Two telescopic stays set a leg exerciser to the patient's thigh, and each needs an inner rod. The rod is fixed to a stainless bracket with a bore of 10 mm, 19 mm deep. From the bracket's face, the mouth of the outer tube can be set anywhere between 1 and 107 mm. Two plastic liners of 12.05 mm bore guide the rod in the tube, the deeper one ending 38 mm inside the mouth; the tube is straight for 153 mm. An M6 clamping knob and, opposite it, an M3 stop screw reach the rod 9 mm inside the mouth. Staff must be able to read the setting. At worst 530 N acts parallel to the rod, 59 mm to one side of its axis. Patients see and touch it; 800 are made a year.

At the longest setting the rod must still fill both liners, so it needs 107 + 38 = 145 mm. At the shortest it must stay within the tube's straight, which allows 154. I make it 150 mm, plus 36 mm at the same 12 mm for the bracket's bore.

The offset load bends it with 530 × 0.059 = 31 N m, about 190 MPa in a 12 mm rod. That is near the limit of 304 softened by a weld. A 10 mm spigot for the present bore would see about 320 MPa, so its weld would have to carry much of the load, and there is no room for one: the tube's mouth comes within 1 mm of the bracket, and a bead round a square shoulder would stop it short. A bevel filled with weld and ground flush would not do: with 0.05 mm of play round the spigot, the ring of weld, 12 mm outside and 10 mm inside, would take all the bending, 31 N m on 88 mm³ or about 355 MPa. So the rod runs through the bracket at its full 12 mm and is welded at the back, where a bead has room. For this I ask the bracket's designer for a close 12 mm bore right through, about 36 mm long, in place of the 10 mm one; the rod does not fit the present bracket, so none may be made before that bore is changed. The bore then takes the bending, and the rod sees its 190 MPa at the bracket's face, away from the weld; the joint still needs its test. As no shoulder sets the rod's depth, a jig must hold it 150 mm out of the bracket, with its flat outward, while it is welded. I choose 304 because it welds to the bracket and polishes. The ends are turned from bright bar.

A flat 1.2 mm deep keeps the knob's marks off the sliding surface, and scale marks are cut in it every 10 mm. Without figures staff would have to count up to ten of them, so the centimetres from the bracket, 2 to 10, are engraved 3 mm high between the marks, each just before its own, and are read at the tube's mouth. The first mark needs no figure, and the last never leaves the tube. The figures stand with their tops toward the tube, so that they read alike on the right stay and the left. On the opposite side a keyway 4 mm wide lets the stop screw travel exactly 106 mm. Both cuts lie beside the plane of bending, where they cost little strength.

CAD program (build123d, mm):

```python
"""Stay rod."""

from build123d import *

THIGH_RANGE = (-70, 36)
ROD_D = 12
KEEPER_D, KEYWAY_W, KEYWAY_DEPTH = 3, 4, 2.3  # a screw in a keyway of each rod stops the slide, however loose the knob
FLAT_DEPTH, KNOB_STUD = 1.2, 6  # a knob bears on this flat of each rod
TICK_PITCH, TICK_W, TICK_DEPTH = 10, 1, 0.3  # length scales on the rods
FIGURE_H, FIGURE_W, FIGURE_PITCH, STROKE_W = 3, 1.8, 2.5, 0.4  # the scale's figures, engraved as deep as its marks
STROKES = {"0": "01 15 54 40", "1": "15", "2": "01 13 32 24 45", "3": "01 15 54 23", "4": "02 23 15", "5": "10 02 23 35 54",
           "6": "10 04 45 53 32", "7": "01 15", "8": "01 15 54 40 23", "9": "01 02 23 15 54"}  # between corners: 0 and 1 at the top, 2 and 3 halfway, 4 and 5 at the foot
BRACKET_FACE = 31
STAY_ROD_L, STAY_ROD_TAIL = 150, 36  # the tail fills the bracket's bore and is welded at the back
STAY_BOSS = 111
LOW = (Align.CENTER, Align.CENTER, Align.MIN)
SIDES = (1, -1)  # signs that point inward from the low and from the high end of the travel


def turned(profile):
    """A solid about z from its outline (diameter, z), given from one end to the other."""
    with BuildPart() as piece:
        with BuildSketch(Plane.XZ):
            Polygon((0, profile[0][1]), *[(d / 2, z) for d, z in profile], (0, profile[-1][1]), align=None)
        revolve(axis=Axis.Z)
    return piece.part


def flat_span(travel):
    return travel[0] - KNOB_STUD / 2 - 1, travel[1] + KNOB_STUD / 2 + 1


def keyway_ends(travel):
    return [x + s * (KEYWAY_W - KEEPER_D) / 2 for x, s in zip(travel, SIDES)]


def ticks(travel):
    return range(travel[0], travel[1] + 1, TICK_PITCH)


def flat_and_keyway(travel):
    """A sliding rod's flat for the knob, with its length scale, and the keeper's keyway opposite."""
    start, stop = flat_span(travel)
    with Locations((sum(travel) / 2, 0, ROD_D / 2 - FLAT_DEPTH)):
        Box(stop - start, ROD_D, ROD_D, align=LOW, mode=Mode.SUBTRACT)
    with Locations(*[(x, 0, ROD_D / 2 - FLAT_DEPTH) for x in ticks(travel)]):
        Box(TICK_W, ROD_D, 2 * TICK_DEPTH, mode=Mode.SUBTRACT)
    with BuildSketch(Plane.XY.offset(-ROD_D / 2)) as keyway:
        SlotCenterPoint((sum(travel) / 2, 0), (keyway_ends(travel)[0], 0), KEYWAY_W)
    extrude(keyway.sketch, amount=KEYWAY_DEPTH, mode=Mode.SUBTRACT)


def figures(travel):
    """Centimetres from the bracket, before each mark but the first and the last, with their tops toward the tube."""
    with BuildSketch(Plane.XY.offset(ROD_D / 2 - FLAT_DEPTH)) as engraving:
        for x in ticks(travel)[1:-1]:
            number = str(x // 10)
            for n, figure in enumerate(number):
                middle = Vector(x - FIGURE_H, ((len(number) - 1) / 2 - n) * FIGURE_PITCH)
                for stroke in STROKES[figure].split():
                    a, b = [Vector((1 - k // 2) * (FIGURE_H - STROKE_W) / 2, (0.5 - k % 2) * (FIGURE_W - STROKE_W)) for k in map(int, stroke)]
                    with Locations(middle + (a + b) * 0.5):
                        Rectangle(abs(a.X - b.X) + STROKE_W, abs(a.Y - b.Y) + STROKE_W)
    extrude(engraving.sketch, amount=-TICK_DEPTH, mode=Mode.SUBTRACT)


STAY_TRAVEL = [STAY_BOSS - BRACKET_FACE + x for x in THIGH_RANGE]
STAY_ROD = [(ROD_D - 2, -STAY_ROD_TAIL), (ROD_D, 1 - STAY_ROD_TAIL), (ROD_D, STAY_ROD_L - 1), (ROD_D - 2, STAY_ROD_L)]

with BuildPart() as rod:
    add(turned(STAY_ROD), rotation=(0, 90, 0))
    flat_and_keyway(STAY_TRAVEL)
    figures(STAY_TRAVEL)

result = rod.part
```
